- A small servo motor inside a robot's forearm drives a belt. This part mounts the motor and lets the fitter tension the belt.
- Datum: motor axis at mid travel; x forward along the forearm, y up (mm).
- Motor, hanging below: 40 frame, pilot 30, four M4 threads on a 46 circle at 45°.
- The belt runs to a pulley 366 away, 8.2° above x. It needs about 2 of travel each way and pulls with up to 70 N, 17 above the lands.
- Forearm: flat lands on both sides of an opening from x −34.7 to 24.3. M4 threads at (−42.7, −1.8), (35.3, 10.2) and (35.3, −6.8).
- Obstacles: a 13 boss at (41.3, −21.8); a wall about 26 below the axis.
- Dry, closed room. 300 a year.

The plate bridges the opening and slides on the lands, with the motor hung beneath it. A flat laser cutting does all of this. I choose 3 mm S235, zinc plated: stiff for its thickness, and the belt hardly loads it. The 70 N pull 15.5 mm above the plate's middle, which makes 1.1 N m. Even if the 12.8 mm of width left beside the pilot's hole took all of that, it would see 57 MPa, and S235 yields at 235.

Three slots, 4.5 mm wide, give 2 mm of travel each way. They run along x and not along the belt, which costs almost nothing: 2 × cos 8.2° = 1.98 mm of belt centre distance. Straight slots also keep the plate square to the forearm.

A 30.2 mm hole centres the motor's pilot, with four 4.5 mm holes round it. The outline is 92.5 x 43 mm, and its ends narrow. At the front the lower corner is cut back, so the plate still clears the boss by about 2 mm when slid fully forward.

CAD program (CadQuery, mm):

```python
"""J5 motor plate.

The origin lies 88 along z from the forearm's roll axis, J4, and 715 behind the wrist centre; the motor axis at mid travel is at (352.7, -52.2).
x points forward and y up; the underside, which lies on the lands and the motor, is on z = 0.
"""

import math
import cadquery as cq

FOREARM_LENGTH = 715  # along J4 to the wrist centre
CLEARANCE = {3: 3.4, 4: 4.5, 5: 5.5, 6: 6.6, 8: 9, 10: 11, 12: 14}


def polar(radius, angle, about=(0, 0)):
    return about[0] + radius * math.cos(math.radians(angle)), about[1] + radius * math.sin(math.radians(angle))


def ring(pcd, count, start=0, about=(0, 0)):
    return [polar(pcd / 2, start + 360 * k / count, about) for k in range(count)]


def string(outline):
    """For each circle of an outline: where the string meets it, the middle of its arc, and where it leaves."""
    normals = [
        math.degrees(math.atan2(b[1] - a[1], b[0] - a[0]) - math.acos((a[2] - b[2]) / math.dist(a[:2], b[:2])))
        for a, b in zip(outline, outline[1:] + outline[:1])
    ]
    arcs = []
    for (x, y, r), meets, leaves in zip(outline, normals[-1:] + normals, normals):
        sweep = (leaves - meets) % 360
        arcs.append([polar(r, meets + sweep * part, (x, y)) for part in (0, 0.5, 1)])
    return arcs


def prism(outline, height):
    """An outline is a string drawn anticlockwise round circles (x, y, r)."""
    (meets, middle, leaves), *others = string(outline)
    profile = cq.Workplane("XY").moveTo(*meets).threePointArc(middle, leaves)
    for meets, middle, leaves in others:
        profile = profile.lineTo(*meets).threePointArc(middle, leaves)
    return profile.close().extrude(height)


MOTOR_PILOT = 30
MOTOR_PCD = 46
MOTOR_SCREW = 4  # its flange is tapped
J5_BELT = (3, 284, 40, 9)  # pitch, teeth, pulleys' teeth, width
J5_CENTRES = J5_BELT[0] * (J5_BELT[1] - J5_BELT[2]) / 2
J5_BELT_ANGLE = 8.2
J5_MOTOR_AT = polar(-J5_CENTRES, J5_BELT_ANGLE, (FOREARM_LENGTH, 0))
J5_PLATE_SCREWS = [(310, -54), (388, -42), (388, -59)]
J5_PLATE_SCREW = 4
MOTOR_PLATE_T = 3
J5_SLOT = 2
J5_PLATE_OUTLINE = [(308.5, -54, 6), (335, -68, 5), (370, -68, 5), (390, -60, 5), (390, -41, 5), (370, -35, 5), (335, -35, 5)]

slot_width = CLEARANCE[J5_PLATE_SCREW]

result = (
    prism(J5_PLATE_OUTLINE, MOTOR_PLATE_T)
    .faces(">Z")
    .workplane(origin=(0, 0, 0))
    .pushPoints([J5_MOTOR_AT])
    .hole(MOTOR_PILOT + 0.2)
    .pushPoints(ring(MOTOR_PCD, 4, 45, J5_MOTOR_AT))
    .hole(CLEARANCE[MOTOR_SCREW])
    .pushPoints(J5_PLATE_SCREWS)
    .slot2D(2 * J5_SLOT + slot_width, slot_width)
    .cutBlind(-MOTOR_PLATE_T)
)
```
